Inside the hub of a robot's wheel, a sleeve on the axle has to keep two bearings apart and take the wheel's side thrust one way.

Datum: the outer face of the larger bearing, heights positive away from the hub. That bearing is 12.7 × 28.6 × 7.94 mm, with an inner ring 17.2 mm over the shoulder; it is pressed into the hub and must slide on your part. The smaller bearing's inner ring, 9.525 mm bore and 13.2 mm over the shoulder, has its near face at -21.86 mm. A fork leg's face is at +2 mm.

The axle is a 9.45 mm shoulder screw. It clamps leg, sleeve and small inner ring with about 8 kN. The wheel may shift 0.05 mm at most, since a bevel gear on it must keep its mesh. Side thrust toward the leg is up to 380 N. 1,000 a year; no seals.

The sleeve sits in the clamped stack, so its length is fixed: 21.86 + 2 = 23.86 mm. What is free is how it holds the larger bearing.

The body is 12.69 mm across, a sliding fit in that bearing, and bored 9.525 mm for the axle. At the chamfered inner end that leaves 34 mm², and 8 kN presses it with 233 MPa. I choose 7075 over a softer grade, so that the length does not creep and upset the gear mesh.

A collar 16 mm across faces the larger bearing. It is smaller than the inner ring's shoulder, so it rubs on nothing that turns with the wheel. Its face is drawn 0.07 mm off the ring, to keep the clamp's load off this bearing. The clamp takes most of that: 8 kN on the body's full 55 mm² shortens the 21.9 mm between its inner end and the collar by about 0.044 mm, at 72 GPa. Turned to the drawn size alone, the part could miss the limit on the wheel's shift: a stock bearing's ring may be 0.12 mm narrow, which would open the gap to 0.19 mm, and to about 0.15 mm once clamped. So the collar's face is first left 0.3 mm proud toward the bearing, then turned back to stand 0.06 to 0.08 mm off the ring, as measured unclamped on its own hub with both bearings in and their inner rings pushed toward each other. The clamp then leaves 0.016 to 0.036 mm, within the 0.05 mm allowed. From then on the sleeve stays with its hub and bearings; a new bearing asks for a newly fitted sleeve. The 380 N of thrust shears the collar with only about 5 MPa.

It is turned from bar. Chamfers of 0.3 mm at the bore lead the axle in.

The part in OpenSCAD (millimetres):

```openscad
// Wheel spacer.

$fn = 96;

INCH = 25.4;
COLLAR_GAP = 0.07;  // unclamped; the face is left 0.3 proud, then turned to stand 0.06 to 0.08 off the ring on its own hub

R6 = [0.375 * INCH, 0.875 * INCH, 7.14, 13.2, 19.4];
R8 = [INCH / 2, 1.125 * INCH, 7.94, 17.2, 24.8];
LEG_HUB_X = 18;
AXLE_D = 0.375 * INCH;
HUB_ENDS = [-13, 16];

SLEEVE_END = HUB_ENDS[0] + R6[2] - HUB_ENDS[1];
SLEEVE_HEAD = LEG_HUB_X - HUB_ENDS[1];

// The radius of a shaft that floats in a bearing, g6.
function sliding(bearing) = bearing[0] / 2 - 0.005;

// The point at distance d from a on the way to b.
function toward(a, b, d) =
    let (v = [b[0] - a[0], b[1] - a[1]])
    [a[0], a[1]] + d * v / norm(v);

// A turned profile [r, z]; a third number chamfers that corner.
function broken(points) =
    let (n = len(points))
    [for (k = [0 : n - 1])
        let (p = points[k], sides = [points[(k + n - 1) % n], points[(k + 1) % n]])
        each (len(p) > 2 ? [for (q = sides) toward(p, q, p[2])] : [p])];

WHEEL_SPACER = [
    [AXLE_D / 2, SLEEVE_END, 0.3],
    [sliding(R8), SLEEVE_END, 0.3],
    [sliding(R8), COLLAR_GAP],
    [R8[3] / 2 - 0.6, COLLAR_GAP],
    [R8[3] / 2 - 0.6, SLEEVE_HEAD, 0.2],
    [AXLE_D / 2, SLEEVE_HEAD, 0.3]
];

rotate_extrude()
    polygon(broken(WHEEL_SPACER));
```
